- Job: guide the back of a facade robot as it is lowered into its stand, and steady it there.
- Seat: a flat steel flange, 19 wide and 2.5 thick, from 205 to 380 above the floor. It has 4.5 mm holes at 230 and 355, on a line 9 from its free edge.
- Opposite: a thin white plastic panel, parallel to the flange and 6.3 from it. It slides down past the pad and must not be scratched.
- Load: about 150 N near the upper end when the loaded stand is tilted back 14 degrees.
- Rain, wash water, grit.
- 100 a year.

The panel is soft and gets rubbed at every parking, so the pad is of acetal: it slides well, doesn't rust and takes up little water.

It is a strip 6 mm thick, which leaves 0.3 mm to the panel. At 18 × 175 mm it covers the flange's height and stays within its free edge. If only the top 18 mm bears, its rounded edges leave 16 × 17 mm flat, and 150 N makes 150 / (16 × 17) = 0.55 MPa.

Two M4 countersunk screws hold it, 25 and 150 mm from its lower end. The countersinks let the heads lie 1 mm under the face, so no metal touches the panel even after some wear. About 2.8 mm of acetal stays under each cone.

A flat outline needs no mould: it is laser cut from sheet, then drilled and countersunk. The corners have a 3 mm radius. The edges round the face are routed to a 1 mm radius, for the panel comes down over the upper one at every parking, and a square edge could score it there.

The part in build123d (millimetres):

```python
"""Rear pad, lying on its back: y runs up from its lower end, 205 above the floor, and z from the flange toward the panel."""

from build123d import *

DOWN = (Align.CENTER, Align.CENTER, Align.MAX)
CLEAR = {3: 3.4, 4: 4.5, 5: 5.5, 6: 6.6, 8: 9, 10: 11, 12: 13}
REAR_POST = (205, 380)
PAD_W = 18
PAD_T = 6
PAD_SINK = 1
PAD_EDGE = 1  # radius round the face, for the panel slides down over it
REAR_PAD_SCREWS = (230, 355)


def drill(d, depth):
    """A hole into the work from each current place."""
    Cylinder(d / 2, depth, align=DOWN, mode=Mode.SUBTRACT)


def countersink(d, sunk=0):
    """For an ISO 10642 head."""
    head, tip = 1.12 * d + sunk + 1, d / 2
    with Locations((0, 0, 1)):
        Cone(tip, head, head - tip, align=DOWN, mode=Mode.SUBTRACT)


post = REAR_POST
screws = REAR_PAD_SCREWS

with BuildPart() as p:
    with BuildSketch():
        RectangleRounded(PAD_W, post[1] - post[0], 3, align=(Align.CENTER, Align.MIN))
    extrude(amount=PAD_T)
    fillet(p.faces().sort_by(Axis.Z)[-1].edges(), PAD_EDGE)
    with Locations(*[(0, z - post[0], PAD_T) for z in screws]):
        drill(CLEAR[4], PAD_T)
        countersink(4, PAD_SINK)

result = p.part
```
